In a table tennis ball launcher, a hinged elbow turns rising balls (40 to 40.6 mm) forward into the head; this is its right half. Origin: the hinge axis on the middle plane. The ball line bends round it at 36 mm radius and leaves 36 mm above. Elevation runs from 20° down to 30° up. A yoke plate, 24 to 26.5 mm out, has an 8.3 mm hinge hole; the yoke's back wall lies at 60 mm radius, and a fixed 6 mm rail guides balls at 57.5 mm. The head rolls on the elbow by hand: its 47 mm bore starts 60 mm ahead, with a groove 4.8 mm wide at 74 mm, where two sprung 5 mm balls hold every 45° and their sleeves stand 54.8 mm apart. Ribs 77 to 84 mm ahead, 4 mm left of the middle and 24 mm above and below the ball line, end the roll at ±90°. The left half has 4.8 mm spigots 36 mm ahead, 26.8 mm above and below that line. At a stall the balls push with 25 N. Yearly: 20,000.

Balls under push tend to zigzag and lock in a bend. The inner hub therefore has a radius of 16.3 mm at the middle, which leaves 41.2 mm to the rail, just 0.6 mm more than the largest ball.

The half is moulded in ABS with 2 mm walls and parted on the middle plane, so one core forms duct, hub and tube bore. Its rear tongue slides inside the yoke. A slot there passes the rail with 0.3 mm on each side, and the tongue thins to a 1.2 mm edge over 25°, so a ball meets little step.

The 8 mm trunnion stands 0.2 mm proud of the yoke plate. A washer screwed to it then retains the elbow without clamping the plate. The screw's M4 insert is set from inside, where pull seats it deeper.

The outlet tube measures 46.6 mm outside, 0.2 mm a side less than the head's bore. A 54 mm ring on it has notches 1.6 mm deep every 45°, and an 8 mm lug meets the ribs at ±90°.

CAD program (build123d, mm):

```python
"""Elbow right."""

import math
from build123d import *

PASSAGE = 43                    # clear width of channel, sleeve and elbow
WALL, THIN = 2.5, 2             # walls of the standing mouldings, and of those that swing
DRAFT = 0.6
PILOT = 2.3
CLEAR = 3.2
BOSS = 6.4
SMALL_PILOT = 1.7
M4_CLEAR = 4.4
INSERT_LONG, INSERT_HOLE = 6, 5                     # M4 heat-set insert; the hole is drawn as the knurl leaves it
LEAF_WIDE = 8
GATE_SUNK = 3
LEAF_FOOT = 4.5
LEAF_RAMP = 53.5
LEAF_TIP = 2.5
LEAF_END = LEAF_FOOT + LEAF_RAMP + LEAF_TIP
BEND_R = 36
PITCH = -6
ELBOW_HALF = PASSAGE / 2 + THIN
ELBOW_R = BEND_R + ELBOW_HALF
YOKE_IN = ELBOW_HALF + 0.5
YOKE_OUT = YOKE_IN + WALL
TONGUE_END = 18
TONGUE_TAPER, CHEEK_BEVEL, TONGUE_EDGE = 25, 12, 1.2  # the elbow's tongue thins to its edge over so many degrees, its cheeks over so many mm
GUIDE_R = ELBOW_R - THIN
GUIDE_WIDE = 6
BEND_CLEAR = 41                                     # between guide and hub: so tight that the chain of balls can't buckle and lock
TRUNNION = 8
CLAMP_R = 34
CLAMP_WAY = 220
DUCT, TUBE_BORE, TUBE, TUBE_END = 26, 42.6, 46.6, 88
ELBOW_SCREWS = [((-36, BEND_R + s * 26.8), (-36, BEND_R + s * 22)) for s in (-1, 1)]
RING_R, RING_WIDE, NOTCH_DEEP, NOTCH_HALF, LUG_WIDE, LEAF_AT = 27, 4, 1.6, 55, 8, 22
NIP = 105                                           # from the end of the bend
RING_Y = 31


def front(y):
    """Sketch plane (x, z) at y, facing the player."""
    return Plane.XZ.offset(-y)


def side(x):
    """Sketch plane (y, z) at x, facing right."""
    return Plane.YZ.offset(x)


def level(z):
    return Plane.XY.offset(z)


def tan(angle):
    return math.tan(math.radians(angle))


def polar(r, angle, centre=(0, 0)):
    return centre[0] + r * math.cos(math.radians(angle)), centre[1] + r * math.sin(math.radians(angle))


def rect(x0, x1, y0, y1, r=0):
    with BuildSketch() as s:
        with Locations(((x0 + x1) / 2, (y0 + y1) / 2)):
            RectangleRounded(abs(x1 - x0), abs(y1 - y0), r) if r else Rectangle(abs(x1 - x0), abs(y1 - y0))
    return s.sketch


def discs(d, *centres):
    with BuildSketch() as s:
        with Locations(*(centres or [(0, 0)])):
            Circle(d / 2)
    return s.sketch


def hexagon(flats, centre, turn=0):
    with BuildSketch() as s:
        with Locations(centre):
            RegularPolygon(flats / 2, 6, major_radius=False, rotation=turn)
    return s.sketch


def poly(*points):
    with BuildSketch() as s:
        with BuildLine():
            Polyline(*points, close=True)
        make_face()
    return s.sketch


def bar(a, b, wide):
    """A round-ended bar between two centres."""
    with BuildSketch() as s:
        with Locations(((a[0] + b[0]) / 2, (a[1] + b[1]) / 2)):
            SlotCenterToCenter(math.dist(a, b), wide, rotation=math.degrees(math.atan2(b[1] - a[1], b[0] - a[0])))
    return s.sketch


def fan(r0, r1, a0, a1, centre=(0, 0)):
    """Part of a ring, between two radii and two angles."""
    outer, inner = ([polar(r, a, centre) for a in (a0, (a0 + a1) / 2, a1)] for r in (r1, r0))
    with BuildSketch() as s:
        with BuildLine():
            ThreePointArc(*outer)
            Line(outer[0], inner[0])
            Line(outer[2], inner[2])
            if r0:
                ThreePointArc(*inner)
        make_face()
    return s.sketch


def grown(outline, by):
    if not by:
        return outline
    with BuildSketch() as s:
        add(outline)
        offset(amount=by, kind=Kind.INTERSECTION)
    return s.sketch


def prism(outline, plane, length, draft=0):
    """The outline drawn from the plane along its normal (or against it), narrowing by the draft (or widening)."""
    solids = []
    for face in outline.faces():
        solid = Solid.extrude(face, (0, 0, length))
        if draft:
            walls = [f for f in solid.faces() if f.bounding_box().size.Z > abs(length) / 2]
            solid = solid.draft(walls, Plane.XY, draft if length > 0 else -draft)
        solids.append(plane.location * solid)
    return Part(solids)


def pad(outline, plane, length, draft=0):
    add(prism(outline, plane, length, draft))


def pocket(outline, plane, length, draft=0):
    add(prism(outline, plane, length, draft), mode=Mode.SUBTRACT)


def half_round(r, y0, y1, draft=0):
    """The right half of a round along y; the draft is that of its ends."""
    return prism(discs(2 * r), front(-100), -200) & prism(rect(y0, y1, -60, 60), side(0), 60, draft)


def spun(section, axis=Axis.Z, plane=Plane.XZ, angle=360):
    """A section (r, along) revolved."""
    return Solid.revolve(plane.location * section.face(), angle, axis)


def sunk(d, centres, plane, length, lead=0.4, draft=DRAFT):
    """Cored holes from the plane inward, each with a lead-in."""
    way = math.copysign(1, length)
    hole = spun(poly((0, 0), (d / 2 + lead, 0), (d / 2, way * lead), (d / 2 - (abs(length) - lead) * tan(draft), length), (0, length)))
    add([plane.location * Pos(*c) * hole for c in centres], mode=Mode.SUBTRACT)


def joining_ears(ears, male):
    """Screw ears on a half that parts at x = 0: a boss with a pilot and a spigot, or the thin ear that the spigot enters."""
    screws = [screw for screw, _ in ears]
    for screw, root in ears:
        pad(bar(screw, root, BOSS + 0.6) & (discs(2 * math.dist(screw, root), screw) if male else rect(-999, 999, -999, 999)), side(0), 8 if male else WALL + 0.5, DRAFT)
    if male:
        pad(discs(4.8, *screws), side(0), -0.8)
        sunk(PILOT, screws, side(-0.8), 9, 0.3)
    else:
        pocket(discs(5, *screws), side(0), 1)
        pocket(discs(CLEAR, *screws), side(0), 4)


def leaf_seat(deep):
    """In a ball spring's coordinates: the recess that clocks its foot and sinks its screw's head, and the screw's pilot."""
    half, end = LEAF_WIDE / 2 + 0.15, 2 * LEAF_FOOT + 10 * deep
    recess = poly((-LEAF_FOOT - 0.3, 0), (2 * LEAF_FOOT, 0), (end, deep), (end, deep + 1), (-LEAF_FOOT - 0.3, deep + 1))
    return [prism(recess, front(half), 2 * half), prism(discs(SMALL_PILOT), level(0), -6.5, DRAFT)]


def leaf_relief(deep, long):
    """Under its tip, so that the largest ball presses it down freely."""
    return prism(rect(LEAF_END - 5, LEAF_END - 5 + long, -LEAF_WIDE / 2 - 1, LEAF_WIDE / 2 + 1), level(0), deep + 1)


def elbow_duct(by=0):
    """Side view of the elbow's room, about the pivot."""
    r = ELBOW_R - THIN + by
    return fan(0, r, TONGUE_END - 20, 90) + rect(-DUCT + THIN - by, 0, -10, r)


def shot_tube(d, y0, y1, draft=0):
    """Half of a round along the shot line, in the elbow's coordinates."""
    return Pos(0, 0, BEND_R) * half_round(d / 2, y0, y1, draft)


CLAMP = polar(CLAMP_R, CLAMP_WAY + PITCH)
DISCHARGE = Plane((-PASSAGE / 2 - GATE_SUNK, -LEAF_AT, BEND_R), (0, -1, 0), (1, 0, 0)).location  # the ball spring in the discharge tube


def tongue_slot():
    """For the ball guide."""
    return prism(rect(-5, 70, 0, 70) - discs(2 * GUIDE_R - 4), side(0), GUIDE_WIDE / 2 + 0.3, DRAFT)


left = False

inner, hub, ring = PASSAGE / 2, GUIDE_R - BEND_CLEAR, RING_Y - NIP
with BuildPart() as half:
    pad(elbow_duct(THIN), side(0), ELBOW_HALF, DRAFT)
    pocket(grown(elbow_duct(), 0.2), side(0), inner, DRAFT)
    tip = polar(70, TONGUE_END)
    pocket(poly((0, 0), tip, (80, tip[1]), (80, -20), (-40, -20), (-40, BEND_R - ELBOW_HALF), (-5, BEND_R - ELBOW_HALF)), side(0), ELBOW_HALF, DRAFT)
    with BuildSketch() as taper:
        with BuildLine():
            arc = ThreePointArc(*[polar(ELBOW_R - TONGUE_EDGE - part * (THIN - TONGUE_EDGE), TONGUE_END - 1 + part * TONGUE_TAPER) for part in (0, 0.5, 1)])
            Polyline(arc @ 1, (0, 0), arc @ 0)
        make_face()
    pocket(taper.sketch_local, side(0), inner, DRAFT)
    bevel = poly((-1, inner - 1), (CHEEK_BEVEL, inner - 1), (CHEEK_BEVEL, inner), (-1, ELBOW_HALF - TONGUE_EDGE))
    pocket(bevel, Plane((0, 0, 0), (0, *polar(1, TONGUE_END + 90)), (0, *polar(1, TONGUE_END))), GUIDE_R - 3)
    add(tongue_slot(), mode=Mode.SUBTRACT)
    pad(discs(2 * hub) + rect(-DUCT + 1, 0, 0, hub), side(inner), THIN)
    sill = [(0, hub), (1 - DUCT, BEND_R - inner)]
    pad(discs(2 * hub) + poly(*sill, *[(y, z - THIN - 0.3) for y, z in sill[::-1]]), side(inner), -inner, DRAFT)
    pocket(discs(2 * hub - 2 * THIN - 0.6) + fan(0, hub + 1, 190, 270), side(inner), -inner, -DRAFT)  # open below, where no ball runs
    add(shot_tube(TUBE, 1 - DUCT, -TUBE_END, DRAFT))
    add(shot_tube(2 * RING_R, ring + RING_WIDE / 2, ring - RING_WIDE / 2, DRAFT))
    for a in range(-90, 91, 45):  # notches of the roll detent
        root = RING_R - NOTCH_DEEP
        notch = poly((root, 0), (root + 3, -3 * tan(NOTCH_HALF)), (root + 3, 3 * tan(NOTCH_HALF)))
        pocket(Pos(0, BEND_R) * Rot(0, 0, a) * notch, front(ring + RING_WIDE), 2 * RING_WIDE)
    if left:
        way = CLAMP_WAY + PITCH
        pad(poly(polar(hub - 1, way + 90), polar(8, way + 90, CLAMP), polar(8, way - 90, CLAMP), polar(hub - 1, way - 90)) + discs(17, CLAMP), side(inner), THIN)
        pad(discs(15, CLAMP), side(ELBOW_HALF), YOKE_IN - ELBOW_HALF)
        pad(discs(13, CLAMP) - hexagon(7.94, CLAMP), side(inner), -3)
        pocket(discs(5.3, CLAMP), side(inner), 3)
        # A blister and a blind boss take the ball spring's foot and screw: no metal comes through the wall.
        pad(rect(-LEAF_AT - 2 * LEAF_FOOT - 10 * GATE_SUNK + 3, -LEAF_AT + LEAF_FOOT + 2, BEND_R - LEAF_WIDE / 2 - 2, BEND_R + LEAF_WIDE / 2 + 2, 2), side(inner), GATE_SUNK + 1.6, DRAFT)
        pad(discs(5, (-LEAF_AT, BEND_R)), side(inner + GATE_SUNK), 7.7, DRAFT)
    else:  # the lug that ends the head's roll
        pad(rect(ring - 10, ring - 6.6, BEND_R - LUG_WIDE / 2, BEND_R + LUG_WIDE / 2), side(inner), 5)
    joining_ears(ELBOW_SCREWS, left)
    mouth = THIN - DUCT
    bore = poly((0, mouth + 1), (TUBE_BORE / 2 + 1.2, mouth + 1), (TUBE_BORE / 2, mouth - 5), (TUBE_BORE / 2, -TUBE_END), (0, -TUBE_END))
    add(Pos(0, 0, BEND_R) * spun(bore, Axis.Y, Plane.XY) & prism(rect(-TUBE_END, 0, BEND_R - inner, BEND_R + inner), side(0), inner), mode=Mode.SUBTRACT)
    pad(discs(14), side(ELBOW_HALF), 0.3)
    pad(discs(TRUNNION), side(ELBOW_HALF), YOKE_OUT + 0.2 - ELBOW_HALF)
    pad(discs(9.4), side(inner), -INSERT_LONG - 1, DRAFT)
    sunk(INSERT_HOLE, [(0, 0)], side(inner - INSERT_LONG - 1), INSERT_LONG + 1, 0.2, 0)  # the pivot's insert is set from inside
    pocket(discs(M4_CLEAR), side(inner), 10, -DRAFT)
    if left:
        pocket(rect(-TUBE_END, 3 - DUCT, BEND_R - LEAF_WIDE / 2 - 0.3, BEND_R + LEAF_WIDE / 2 + 0.3), side(inner), -3)
        mirror(about=Plane.YZ, mode=Mode.REPLACE)
        add([DISCHARGE * recess for recess in (*leaf_seat(GATE_SUNK), leaf_relief(GATE_SUNK, 12))], mode=Mode.SUBTRACT)

result = half.part
```
